Background: the chassis of a small spraying machine is a ladder of two steel rails. This part is its rung.

- Joins two 40 mm square rails whose inner faces are 60 mm apart.
- Floor plates lie flat across the rails, so nothing may stand above their top faces. At most 5 mm may hang below their undersides.
- When a front wheel strikes a post, the ladder is racked. The worst rung then takes 1,000 N of shear along the rails.
- Joined permanently to both rails; the chassis is then cleaned and oven-painted.
- Wet, muddy surroundings with crop chemicals.
- 600 a year.

The rung has to fill a 60 mm gap flush with the rails, so I saw it from 40 x 40 x 2 mm square tube in S235, 60 mm long with square ends. It welds all round to the rails and matches their height. The weld across the top at each end is ground flush, so the floor plates lie flat.

The load is small for this section. 1,000 N at half the gap is 30 N m, and over about 3,470 mm³ that gives 9 MPa.

Welding both ends onto the rails' walls closes the tube. Air trapped inside would blow through the last of the weld and swell again in the paint oven. One 5 mm hole through a single wall, at mid-length, lets it out. The part is welded in with this hole facing down, so that water drains from it.

CAD program (build123d, mm):

```python
"""Cross member. Its length runs along z; the side at +x, with the hole, faces down in the chassis."""

from build123d import *

RAIL = 40
RAIL_WALL = 2
RAIL_X = 50
CROSS_L = 2 * RAIL_X - RAIL
VENT_D = 5
BASE = (Align.CENTER, Align.CENTER, Align.MIN)
CUT = Mode.SUBTRACT
RIGHT = (1, 0, 0)


def rod(d, start, way, length, mode=Mode.ADD):
    with Locations(Plane(start, z_dir=way)):
        Cylinder(d / 2, length, align=BASE, mode=mode)


def bore(d, start, way, depth):
    rod(d, start, way, depth, CUT)


def box_section(w, h, wall, plane=Plane.XY):
    with BuildSketch(plane) as face:
        RectangleRounded(w, h, 2 * wall)
        RectangleRounded(w - 2 * wall, h - 2 * wall, wall, mode=CUT)
    return face.sketch


with BuildPart() as part:
    extrude(box_section(RAIL, RAIL, RAIL_WALL), CROSS_L / 2, both=True)
    bore(VENT_D, (0, 0, 0), RIGHT, RAIL)

result = part.part
```
